Around the stop button of a robotic mower goes a fixed frame that also keeps two sets of hinge pins in their seats on the deck. Take the button's hinge line as datum. Its 5 mm pins lie 54 to 58 mm to each side. The button is 42 x 108 mm, from 26 to 68 mm behind the line; its top swings aft when pressed, and springs push it up with about 7 N against this frame. Two lugs on it, 8 mm wide at ±30, reach 5 mm out behind it, their tops 2.5 mm above the line. The rear lid's 6 mm pins lie 103 behind and 6.5 up, at 36.5 to 46 mm on each side. The front lid's rear edge ends 11 mm ahead, and fingers must get under it. Screws of 2.9 mm come up from the deck at 5 behind, ±68, 11 below, and 82 behind, ±64, 9 below. It is outdoors all year. 20,000 a year.

One frame can close both hinges if it goes on last, from above. I mould it in ASA with 2.5 mm walls and keep every undercut open downward, so the mould needs no slides.

The window leaves 0.4 mm around the button and a further 0.8 mm at the rear, where the top swings. Pads inside end just above the button's pins, and two pegs stop its lugs, which sets the raised position. At the rear, two arms with notches 6.3 mm wide come down over the lid's pins.

The front is hollowed to a 50 mm radius, with blended sides, so that a finger reaches under the front lid's edge. Four bosses take the screws from below, out of sight. Each side's lower edge has a notch 28 mm long and 1.8 mm high.

The model, in build123d:

```python
"""Button surround. The origin lies on the floor under the drive axle, x runs aft and z up; the button's hinge line is at x = -148, z = 247."""

import functools
import math
from build123d import *

THIN = 2.5
DRAFT = 1.0
RIB_DRAFT, PIN_DRAFT = 0.6, 0.7
SHUT_OFF = 3.0
SPINE = [(-398, 193, 38, 190, 44, 176, 169), (-358, 209, 44, 206, 66, 193, 188), (-320, 222, 50, 218, 73, 204, 199), (-280, 235, 56, 230, 78, 215, 209),
         (-236, 245, 58, 240, 81, 228, 220), (-191, 252, 60, 248, 84, 237, 228), (-150, 256, 61, 252, 85, 241, 232), (-100, 260, 61, 256, 85, 244, 234),
         (-45, 262, 61, 257, 84, 243, 234), (15, 258, 61, 253, 83, 241, 234), (72, 250, 60, 246, 80, 236, 232)]
SURROUND_PLAN = [(-158, 60), (-179, 95), (-52, 95), (-38.5, 61), (-38.5, 39), (-57, 39)]
SURROUND_NOTCH = (-170, -142, 1.8)  # in its lower edge: from x, to x, how high
SCOOP_Z, SCOOP_R, SCOOP_HALF, SCOOP_BLEND = 244, 50, (33, 41), 8
REAR_HINGE = (-45, 253.5)
HINGE_PIN_D = 6
HINGE_PLAY = 0.3
STOP_X = -101
STOP_LONG = 42
STOP_HALF = 54
STOP_SKIRT_Z = 247
SURROUND_SEATS = [(-143, 68, 236), (-66, 64, 238)]
STOP_HINGE = (-148, STOP_SKIRT_Z)
STOP_PIN = (5, 4)
STOP_LUG = (30, 5)
SMALL = (2.9, 9.5, 2.3, 3.4, 6.5)


def slope(degrees):
    return math.tan(math.radians(degrees))


def both(points):
    """Each point and its twin across the middle plane."""
    return [(p[0], side * p[1], *p[2:]) for p in points for side in (-1, 1)]


def twins(shape):
    return [shape, shape.mirror(Plane.XZ)]


def peg(x, y, z0, z1, d, draft=RIB_DRAFT):
    """A round of diameter d at z0 that narrows toward z1; it widens with a negative draft."""
    plane = Plane((x, y, z0), x_dir=(1, 0, 0), z_dir=(0, 0, z1 - z0))
    if not draft:
        return Solid.make_cylinder(d / 2, abs(z1 - z0), plane)
    return Solid.make_cone(d / 2, d / 2 - abs(z1 - z0) * slope(draft), abs(z1 - z0), plane)


def outline(corners, grow=0.0, z=0.0):
    """A closed line through corners (x, y, radius), anticlockwise, moved outward by grow."""
    spots = [Vector(c[0], c[1], z) for c in corners]
    runs = []
    for k, spot in enumerate(spots):
        a, b = (spot - spots[k - 1]).normalized(), (spots[(k + 1) % len(spots)] - spot).normalized()
        turn = math.atan2(a.cross(b).Z, a.dot(b))
        tip = spot + Vector(a.Y + b.Y, -a.X - b.X) * (grow / (1 + a.dot(b)))
        radius = corners[k][2] if len(corners[k]) > 2 else 0
        radius = max(radius + grow * math.copysign(1, turn), 0.3) if radius else 0
        back = radius * math.tan(abs(turn) / 2)
        runs.append((tip - a * back, tip + (b - a).normalized() * (radius / math.cos(turn / 2) - radius), tip + b * back, radius))
    edges = []
    for (start, middle, end, radius), following in zip(runs, runs[1:] + runs[:1]):
        edges += [Edge.make_three_point_arc(start, middle, end)] if radius else []
        edges.append(Edge.make_line(end, following[0]))
    return Wire(edges)


def prism(corners, z0, z1, grow=0.0, draft=DRAFT):
    """An outline at z0, drawn to z1 and narrowing by the draft."""
    if not draft:
        return Solid.extrude(Face(outline(corners, grow, z0)), (0, 0, z1 - z0))
    return Solid.make_loft([outline(corners, grow, z0), outline(corners, grow - abs(z1 - z0) * slope(draft), z1)], ruled=True)


def oblong(x0, x1, y0, y1, radius=0):
    return [(x0, y0, radius), (x1, y0, radius), (x1, y1, radius), (x0, y1, radius)]


def mirrored(half):
    """A whole outline from its +y half, given from the nose to the tail."""
    return [(x, -y, *r) for x, y, *r in half if y] + list(half[::-1])


def across(profile, y0, y1):
    """A side view (x, z), drawn from y0 to y1."""
    return Solid.extrude(Face(Wire.make_polygon([(x, y0, z) for x, z in profile])), (0, y1 - y0, 0))


def pilot(x, y, z, way, screw, deep=None):
    """The hole for a thread-forming screw that enters at z, going up (1) or down (-1)."""
    return peg(x, y, z, z + way * (deep or screw[1] - 1), screw[2] + 0.1, PIN_DRAFT)


def under(profile, drop=0.0):
    """All below a smooth side view (x, z), lowered by drop."""
    spots = [(x, -200, z - drop) for x, z in profile]
    corners = [spots[-1], (spots[-1][0], -200, 100), (spots[0][0], -200, 100), spots[0]]
    return Solid.extrude(Face(Wire([Edge.make_spline(spots), *(Edge.make_line(a, b) for a, b in zip(corners, corners[1:]))])), (0, 400, 0))


def plinth_top(drop=0.0):
    return under([(row[0], row[-1]) for row in SPINE], drop)


@functools.cache
def spine(wall):
    """The body that this frame and the lids beside it are cut from: a crowned top, a broad bevel and a short side."""
    sections = []
    for x, crown, y1, z1, y2, z2, low in SPINE:
        foot = low - 8 + wall
        ways = [Vector(0, y1, 2 * (z1 - crown)), Vector(0, y2 - y1, z2 - z1), Vector(0, slope(4), -1)]
        normals = [Vector(0, -w.Z, w.Y).normalized() for w in ways]
        top, side = (Vector(x, y, z) - (a + b) * (wall / (1 + a.dot(b))) for y, z, a, b in zip((y1, y2), (z1, z2), normals, normals[1:]))
        base = Vector(x, side.Y + (side.Z - foot) * slope(4), foot)
        corners = [top, side, base, *(Vector(p.X, -p.Y, p.Z) for p in (base, side, top))]
        sections.append(Wire([Edge.make_three_point_arc(corners[-1], (x, 0, crown - wall), top), *(Edge.make_line(a, b) for a, b in zip(corners, corners[1:]))]))
    return Solid.make_loft(sections)


def spine_plan(plan, true_at, inset=0.0):
    """The upright outline of a piece of the spine, with its draft; the plan holds at the height true_at."""
    return prism(mirrored(plan), 150, 275, grow=(true_at - 150) * slope(DRAFT) - inset)


def hinge_notch(hinge):
    """The slot that comes down over a lid's pins."""
    x, z = hinge
    half, flare = (HINGE_PIN_D + HINGE_PLAY) / 2, 25 * slope(SHUT_OFF)
    return across([(x - half - flare, z - 25), (x + half + flare, z - 25), (x + half, z), (x - half, z)], -50, 50).fuse(hinge_pin(hinge, -50, 50, 2 * half))


def hinge_pin(hinge, y0, y1, d=HINGE_PIN_D):
    return Solid.make_cylinder(d / 2, y1 - y0, Plane((hinge[0], y0, hinge[1]), x_dir=(1, 0, 0), z_dir=(0, 1, 0)))


def roof_bosses(seats):
    return [peg(x, y, z, 280, SMALL[4] - 0.4, -RIB_DRAFT).cut(pilot(x, y, z, 1, SMALL, 20)) for x, y, z in seats]


def scoop(wall):
    """The hollow for a finger behind the front lid: a round bottom, blended into leaning sides."""
    front, back = SURROUND_PLAN[0][0], STOP_X - STOP_LONG / 2
    plan = mirrored([(front - 15, SCOOP_HALF[0] - 3), (back + 15, SCOOP_HALF[1] + 3)])
    with BuildPart() as hollow:
        add(hinge_pin((front, SCOOP_Z + SCOOP_R), -70, 70, 2 * (SCOOP_R + wall)) & prism(plan, SCOOP_Z - wall, 275, grow=wall * 0.6, draft=-25))
        fillet(hollow.edges().filter_by(lambda edge: edge.center().Z < SCOOP_Z + 10).sort_by(Axis.X)[-2:], SCOOP_BLEND + wall)
    return hollow.part


def surround_notch():
    start, end, high = SURROUND_NOTCH
    return plinth_top(-0.4 - high) & prism(oblong(start, end, 78, 199), 240, 220, draft=-SHUT_OFF)


def stop_plan():
    return oblong(STOP_X - STOP_LONG / 2, STOP_X + STOP_LONG / 2, -STOP_HALF, STOP_HALF, 4)


def stop_window():
    """It is longer than the button, whose top swings aft."""
    return prism([(x + 0.8 * (x > STOP_X), y, r) for x, y, r in stop_plan()], STOP_SKIRT_Z, 275, grow=0.4, draft=-DRAFT)


level_z, (x, z), (d, long) = REAR_HINGE[1], STOP_HINGE, STOP_PIN
# Pads that close the cradles of the button's pins, and pegs that its lugs rise against
keepers = twins(prism(oblong(x - 3, x + 3, STOP_HALF + 0.8, STOP_HALF + long), z + d / 2 + 0.03, 280, draft=-DRAFT))
keepers += twins(peg(STOP_X + STOP_LONG / 2 + STOP_LUG[1] - 1, STOP_LUG[0], STOP_SKIRT_Z + THIN, 280, 3, -DRAFT))
room = (spine(THIN) & spine_plan(SURROUND_PLAN, level_z, THIN)).cut(scoop(THIN), *roof_bosses(both(SURROUND_SEATS)), *keepers)
with BuildPart() as surround:
    add((spine(0) & spine_plan(SURROUND_PLAN, level_z)).cut(scoop(0)))
    add([room, plinth_top(-0.4), hinge_notch(REAR_HINGE), stop_window(), *twins(surround_notch())], mode=Mode.SUBTRACT)

result = surround.part
```
